- The filling opening of a chiller's coolant tank. A filler neck fixed to the case's cover plugs into it each time the cover is put on, out of the fitter's sight.
- Datum: the top of the tank's lid, on the filler axis, heights upward.
- Lid: stainless 304 sheet, 1.5 mm thick, with a 39.7 mm hole. The joint must be permanent and tight, and nothing should stand out below the lid.
- Neck: 36.8 mm shank with a tapered tip that ends at height 10.5. It carries an O-ring of 2 mm cord at height 15.5, in a groove with a 33.8 mm floor.
- Room: foam on the lid leaves a 44 mm hole up to height 10. The cover's underside is at height 61.5.
- Water-glycol from -15 to 35 °C, at room pressure.
- Load: only the push of the neck.
- Production: 2,000 a year.

An O-ring that slides in blind needs a smooth round bore with a wide mouth. The bore is 37 mm, which leaves 1.6 mm for the 2 mm cord, a squeeze of 20 %. At the top it opens to 38.4 mm over a length of 2. The free ring measures 33.8 + 4 = 37.8 mm, so it enters before it touches and is then squeezed gradually.

The socket is 28 mm high. The ring sits 12.5 mm below the rim, well past the widened mouth. It is also 15.5 mm above the lid, away from the weld, which may pull the bore out of round.

At the foot a 39.5 mm spigot centres the part in the lid's hole and ends flush with the underside. A 42 mm shoulder rests on the sheet and sets the height for welding.

Turning gives the bore its roundness and finish. Stainless 304 is the lid's own material, so the two weld well and both stand the coolant. The part is tumbled before welding and passivated after it.

The part in CadQuery (millimetres):

```python
"""Filler socket."""

import cadquery as cq

SHEET = 1.5
SOCKET_D = 42
SOCKET_PILOT = 39.5
SOCKET_BORE = 37
SOCKET_H = 28
SOCKET_LEAD = (0.7, 2)


def turned(*outline):
    """An outline of (r, z), revolved about z."""
    return cq.Workplane("XZ").polyline(outline).close().revolve(360, (0, 0), (0, 1))


r, pilot, bore = SOCKET_D / 2, SOCKET_PILOT / 2, SOCKET_BORE / 2

result = turned((bore, -SHEET), (pilot, -SHEET), (pilot, 0), (r, 0), (r, SOCKET_H), (bore + SOCKET_LEAD[0], SOCKET_H),
                (bore, SOCKET_H - SOCKET_LEAD[1]))
```
